Visitors shake this robot's hand. The wrist turns in two ball bearings, and this part holds them in a forearm frame of printed nylon.

Datum: the lower end, towards the hand.

- Two bearings of 20 x 32 x 7 mm sit on the turning hub, with their outermost faces at 0 and 31 mm.
- The frame has a 38 mm bore from 0 to 31 mm, and a 35 mm opening above it.
- Two M3 screws come in from opposite sides, 15.5 mm up, through the forearm's skin and the frame.
- The hub between the bearings is 20 mm thick and turns ±90°.
- Load: 50 N in any direction at the palm, 159 mm below the datum.
- 10 to 40 °C, humid; the bearings must stay tight and in line.
- 200 a year.

A 50 N pull at the palm acts 162.5 mm below the lower bearing's middle, and the bearings' middles are 24 mm apart. The upper one takes 50 × 162.5 / 24 = 339 N and the lower one 389 N. Nylon seats would change with heat and damp, so the bearings get a metal sleeve, turned from 6061 aluminium tube.

It is 37.98 mm outside, a sliding fit in the frame, and 31 mm long. Each end has a seat of 31.98 mm, 7 mm deep, a light press fit with a lead-in chamfer. Between the seats a 29 mm bore leaves a shoulder of 1.5 mm for each outer ring, and clears the hub.

The wall is 3 mm at the seats and 4.5 mm in the middle. The two M3 threads go there, away from the bearings, so tightening the screws doesn't press on a race.

The part in OpenSCAD (millimetres):

```openscad
// Wrist sleeve.

$fn = 96;

BEARING_6804 = [20, 32, 7];  // bore, outside, width

// holds a pair of bearings, one in each end
WRIST_D = 38;
WRIST_BOTTOM = -151;
WRIST_TOP = -120;

SEAT_PRESS = 0.02;
WRIST_SCREWS = [0, 180];


// The outside of a turned piece as (radius, z), rising in z; both ends are chamfered.
function turned(d, bottom, top, chamfer = 0.5) = [
    [d / 2 - chamfer, bottom],
    [d / 2, bottom + chamfer],
    [d / 2, top - chamfer],
    [d / 2 - chamfer, top]
];

// The inside as (radius, z), from the bottom to the middle: lead-in, seat and shoulder.
function sleeve_bore(bearing, bottom) =
    let (outside = bearing[1], width = bearing[2], r = (outside - SEAT_PRESS) / 2)
    [
        [r + 0.5, bottom],
        [r, bottom + 0.5],
        [r, bottom + width],
        [outside / 2 - 1.5, bottom + width]
    ];

// Holes square to the curved face, half way up a sleeve.
module sleeve_screws(sleeve_d, z, d, angles, outside, inside) {
    for (angle = angles)
        rotate([0, 0, angle])
            translate([sleeve_d / 2 - inside, 0, z])
                rotate([0, 90, 0])
                    cylinder(d = d, h = outside + inside);
}

module bearing_sleeve(bearing, d, bottom, top, angles) {
    bore = sleeve_bore(bearing, bottom);
    upper = [for (p = bore) [p[0], bottom + top - p[1]]];
    difference() {
        rotate_extrude()
            polygon(concat(
                turned(d - 0.02, bottom, top),
                upper,
                [for (i = [len(bore) - 1 : -1 : 0]) bore[i]]
            ));
        sleeve_screws(d, (bottom + top) / 2, 3, angles, 1, 6);
    }
}

// With its two bearings it takes the pull and the bending of a handshake, and leaves the servo only the torque.
//
// z = 0 is the elbow's axis, and z points up: the brief's datum, the lower end, lies at z = -151
bearing_sleeve(BEARING_6804, WRIST_D, WRIST_BOTTOM, WRIST_TOP, WRIST_SCREWS);
```
